Upper half of the cover round a C-arm's X-ray tube.

- Datum: isocentre; x toward the patient's feet, y sideways, z up.
- Contents: tube from x = −290 to 260 at z = −764, a tank out to y = −215, and a collimator 210 × 150 mm with its top at z = −435.
- Four spring mounts on the collimator, 180 × 120 mm apart, end at z = −405. The cover must move on them as one stiff body when pushed with about 100 N.
- Lower half: meets it along a line from z = −682 at the head end to −800 at the foot end, 758 × 556 mm in plan, with a 3 mm gap for a seal that grips both rims, so that the halves move as one. It has four more such mounts of its own.
- A bracket enters from +y, at x = 0 to 132 and z = −792 to −652, and through its draft is 3.4 mm taller each way at x = 132; leave room for 15 mm of movement. A soft sponge collar closes the gap.
- The beam leaves upward from a focus at z = −720, to a 310 mm square field 899 to 1199 mm away.
- A closed, sprung cap covers the flat top and, with a foam dam under it, keeps fluids from the openings there. It stands on four switches, whose M5 studs pass through the top into the mounts; their leads come up at x = 0, y = 115.
- Fluids drip on it. 200 a year.

The contents are wide below and narrow above, so the shell tapers from the seam to a flat top of about 377 × 358 mm at z = −402. That shape draws easily off a forming tool. I use flame-retardant ABS, vacuum-formed to a wall of about 3 mm; its double curvature makes the wall stiff enough to pass a push on to the mounts. The draw about doubles the sheet's area, so the sheet starts at 6 mm.

The flat top rests on the four mounts. The bracket's window leaves 22 mm beside it and at least 18.6 mm above it, more than the 15 mm of movement. Rim and windows are routed after forming, since a formed edge would not keep the 3 mm seam.

The beam window is 165 mm across. With the detector nearest, the beam there is 310 × 318 / 899 = 110 mm square. Its corners lie 78 mm out, about 3 mm beyond the edge of a 150 mm window, whose ABS would cast a slight shadow. At 165 mm the window clears the corners by 5 mm and leaves 23 mm of wall to the mounts' holes. The image still has to be checked for any shadow left.

The model, in CadQuery:

```python
"""Tube bell, the cover's upper half. With the lower half and the cap on its top it floats on eight spring mounts, four in each half:
a push of about 90 N, from any side or from below, opens a switch inside the cover."""

import math
import cadquery as cq

Z = cq.Vector(0, 0, 1)
WALL = 3
TRAY_R = (652, 792)
TRAY_DEPTH = 130
LID_T = 2
SEAM_ROW = (-402, 356, 278, -682, -800, 2.8)
BELL = [SEAM_ROW, (-396, 350, 275, -657, -770, 2.9), (-384, 325, 270, -629, -737, 3.1), (-365, 270, 262, -597, -695, 3.4),
        (-338, 228, 250, -558, -640, 3.8), (-305, 201, 234, -512, -570, 4.2), (-266, 184, 212, -460, -490, 4.6),
        (-234, 174, 194, -416, -420, 5), (-214, 163, 179, -402, -402, 5)]
CAP_TOP = -339
BEAM_WINDOW = 165  # clears the corners of the beam, 78 mm from its middle
BELLY_GAP = 3
BELLY_EDGE = 4
BELL_WIRE_HOLE = (0, 115)
BRACKET_GAP = 22
COLLIMATOR = ((-105, 105), (-75, 75), (-655, -435))
CLEARANCE = {3: 3.4, 4: 4.5, 5: 5.5, 6: 6.6, 8: 9, 10: 11, 12: 13.5, 16: 18.5, 20: 22}


def polar(radius, angle):
    """The point at a radius and angle."""
    return radius * math.cos(math.radians(angle)), radius * math.sin(math.radians(angle))


def middle(span):
    return (span[0] + span[1]) / 2


def size(span):
    return span[1] - span[0]


def beyond(span, by):
    return span[0] - by, span[1] + by


def seam_height(x):
    x0, x1, _, z0, z1, _ = SEAM_ROW
    t = min(max((x - x0) / (x1 - x0), 0), 1)
    return z0 + (z1 - z0) * t * t * (3 - 2 * t)


def to_level(p, q, z):
    """The point at height z on the line through p and q."""
    return p + (q - p) * ((z - p.z) / (q.z - p.z))


def belly_rings(rows, inset, around=40):
    """Wavy sections of the tube cover, from its seam to its flat end; the last three round the edge there."""
    for _ in range(2):  # each round halves the steps and eases the corners
        eased = [rows[0], *([(a + 6 * b + c) / 8 for a, b, c in zip(*rows[k - 1:k + 2])] for k in range(1, len(rows) - 1)), rows[-1]]
        halves = [[(a + b) / 2 for a, b in zip(*rows[k:k + 2])] for k in range(len(rows) - 1)]
        rows = [*(r for pair in zip(eased, halves) for r in pair), rows[-1]]

    def point(row, k):
        x0, x1, half, z0, z1, n = row
        c, s = polar(1, 360 * k / around)
        reach = (abs(c) ** n + abs(s) ** n) ** (-1 / n)
        t = (1 + c * reach) / 2
        return cq.Vector(x0 + t * (x1 - x0), half * s * reach, z0 + (z1 - z0) * t * t * (3 - 2 * t))

    way, rings = math.copysign(1, rows[-1][3] - rows[0][3]), []
    for i in range(0, len(rows), 2):
        before, after = rows[max(i - 1, 0)], rows[min(i + 1, len(rows) - 1)]
        normals = [(point(rows[i], k + 0.1) - point(rows[i], k - 0.1)).cross(point(after, k) - point(before, k)).normalized() * way for k in range(around)]
        rings.append([point(rows[i], k) - normals[k] * inset for k in range(around)])
    rings[0] = [to_level(p, q, seam_height(p.x) + way * BELLY_GAP / 2) for p, q in zip(rings[0], rings[1])]
    radii = [BELLY_EDGE / math.tan(n.getAngle(Z * way) / 2) for n in normals]
    centres = [point(rows[-1], k) - (n + Z * way).normalized() * math.hypot(r, BELLY_EDGE) for k, (n, r) in enumerate(zip(normals, radii))]
    return rings[:-1] + [[c + (n * (2 - j) + Z * way * j).normalized() * (r - inset) for c, n, r in zip(centres, normals, radii)] for j in range(3)]


def closed(ring):
    return cq.Wire.assembleEdges([cq.Edge.makeSpline(ring, periodic=True, parameters=list(range(len(ring) + 1)))])


def loft_faces(wires):
    return cq.Solid.makeLoft(wires).Faces()


def belly_faces(wires):
    return [*loft_faces(wires[:-2]), *loft_faces(wires[-3:]), cq.Face.makeFromWires(wires[-1])]


def belly_wall(rows):
    outside, inside = ([closed(ring) for ring in belly_rings(rows, inset)] for inset in (0, WALL))
    faces = [*belly_faces(outside), *belly_faces(inside), *loft_faces([outside[0], inside[0]])]
    return cq.Solid.makeSolid(cq.Shell.makeShell(faces))


BRACKET_SECTION = ((0, TRAY_DEPTH + LID_T), (-TRAY_R[1], -TRAY_R[0]))
BRACKET_WINDOW = (beyond(BRACKET_SECTION[0], BRACKET_GAP), (200, SEAM_ROW[2] + 45), beyond(BRACKET_SECTION[1], BRACKET_GAP))

bracket_window = (
    cq.Workplane("XY")
    .box(*[size(span) for span in BRACKET_WINDOW])
    .translate(tuple(middle(span) for span in BRACKET_WINDOW))
)

# the beam window, the wire hole and the holes for the four cap switches
top_holes = (
    cq.Workplane("XY", origin=(0, 0, COLLIMATOR[2][1]))
    .circle(BEAM_WINDOW / 2)
    .pushPoints([BELL_WIRE_HOLE])
    .circle(CLEARANCE[12] / 2)
    .pushPoints([(i * 90, j * 60) for i in (-1, 1) for j in (-1, 1)])
    .circle(CLEARANCE[5] / 2)
    .extrude(CAP_TOP - COLLIMATOR[2][1])
)

result = cq.Workplane(obj=belly_wall(BELL)).cut(bracket_window).cut(top_holes)
```
